Each of a drone's two tilting nacelles swings on ball bearings around a fixed spar, 24.8 mm in diameter, and something on the spar must keep it from creeping outward. The outer bearing's fixed inner ring is 28.8 mm across and its moving outer ring starts at 29; against the inner ring lies an O-ring of 24.5 x 2 mm, to be held squeezed to 1.7 mm so that it takes up the end play. A side load of 3 g on the 1.7 kg nacelle gives 50 N, the shell that swings around the spar leaves 40 mm across, and the stop must be adjustable along the spar and removable for a bearing change. We need 80 a year.

Fifty newtons is little, and the position has to be set at assembly to squeeze the O-ring. A plain collar with a set screw does both. It is turned from 6061-T6 tube, and the hole is tapped in a jig.

The bore is 24.85 mm, a close slide on the 24.8 mm spar, so the collar stands square to the O-ring. A nose 2 mm long and 28.5 mm across presses on the ring. It covers nearly the whole inner ring's width and stays inside the moving outer ring, which a full-width face would come close to.

Behind the nose the collar grows to 34 mm. That leaves 4.6 mm of wall, or six turns of M4 thread for the set screw, and still clears the swinging shell by 3 mm all round. It is 10 mm long, with the screw 4 mm from the outer end.

The model, in CadQuery:

```python
"""Spar collar."""

import cadquery as cq

SPAR_SHANK = 24.8
SPACER_D, COLLAR_D, COLLAR_L, COLLAR_NOSE, COLLAR_SCREW = 28.5, 34, 10, 2, 4

SHANK_SLIDE = SPAR_SHANK / 2 + 0.025

collar = (
    cq.Workplane("XZ")
    .polyline([
        (SHANK_SLIDE, 0),
        (COLLAR_D / 2, 0),
        (COLLAR_D / 2, COLLAR_L - COLLAR_NOSE),
        (SPACER_D / 2, COLLAR_L - COLLAR_NOSE),
        (SPACER_D / 2, COLLAR_L),
        (SHANK_SLIDE + 0.3, COLLAR_L),
        (SHANK_SLIDE, COLLAR_L - 0.3),
    ])
    .close()
    .revolve(360, (0, 0, 0), (0, 1, 0))
)
hole = cq.Workplane("YZ", origin=(0, 0, COLLAR_SCREW)).circle(4 / 2).extrude(COLLAR_D)

result = collar.cut(hole)
```
